Each of four guide rollers on a valve's gate carriage needs an axle, so 1,600 a year. The roller is a 628 ball bearing (8 mm bore, 24 mm outside, 8 mm wide) beside an ear of the carriage, 4.3 mm thick with a 7 mm hole. Only the bearing's inner ring may touch anything at its sides. From the ear's face to the housing wall on the roller's side there are 12.2 mm, and nothing may stand out behind the ear. If the gate jams near the top at full air pressure, one roller takes 1.15 kN across its middle. A DIN 6799 ring of size 6, 0.7 mm thick, secures the bearing. Everything runs dry in ultra-high vacuum, with bakes at up to 250 °C.

With a wall on one side and no room behind, the axle can be held only in the ear. I press it in: the shank is 7.04 mm for the 7 mm hole and 4.2 mm long, so it ends just inside the ear. No screw thread is left to trap gas.

A collar 11 mm in diameter and 1 mm high sets the depth of the press and keeps the outer ring off the ear. The 8 mm journal carries the bearing, followed by a groove 6 mm in diameter and 0.75 mm wide for the ring. The end stands 10.95 mm from the ear, 1.25 mm short of the wall.

The load acts 5 mm from the ear. There 1,150 × 5 N·mm on the 7.04 mm shank gives about 170 MPa. That is close to annealed 316L's yield, which I accept for a jam only. The journal is turned from bar, the shank in a second set-up.

The part in OpenSCAD (millimetres):

```openscad
// Roller axle.

$fn = 96;

PIN_D = 8;
CLIP_GROOVE = 6;
CLIP_SLOT = 0.75;
PIN_END = 1.2;
EAR_T = 4.3;
ROLLER_W = 8;
AXLE_SHANK = 7;
AXLE_COLLAR = [11, 1];

// Revolves a half section of [radius, z] points about z.
module turned(points) {
    rotate_extrude() polygon(points);
}

// The points of a groove in a rising half section.
function groove(radius, root_d, start, width) = [
    [radius, start],
    [root_d / 2, start],
    [root_d / 2, start + width],
    [radius, start + width]
];

// The end of a pin's half section, with the groove for a DIN 6799 clip.
function clip_end(radius, start) =
    let (end = start + CLIP_SLOT + PIN_END)
    concat(
        groove(radius, CLIP_GROOVE, start, CLIP_SLOT),
        [[radius, end - 0.3], [radius - 0.3, end], [0, end]]
    );

shank = AXLE_SHANK / 2 + 0.02;
collar = AXLE_COLLAR[0] / 2;
high = AXLE_COLLAR[1];
r = PIN_D / 2;

turned(concat(
    [
        [0, 0.1 - EAR_T],
        [shank - 0.3, 0.1 - EAR_T],
        [shank, 0.6 - EAR_T],
        [shank, 0],
        [collar, 0],
        [collar, high],
        [r, high]
    ],
    clip_end(r, high + ROLLER_W)
));
```
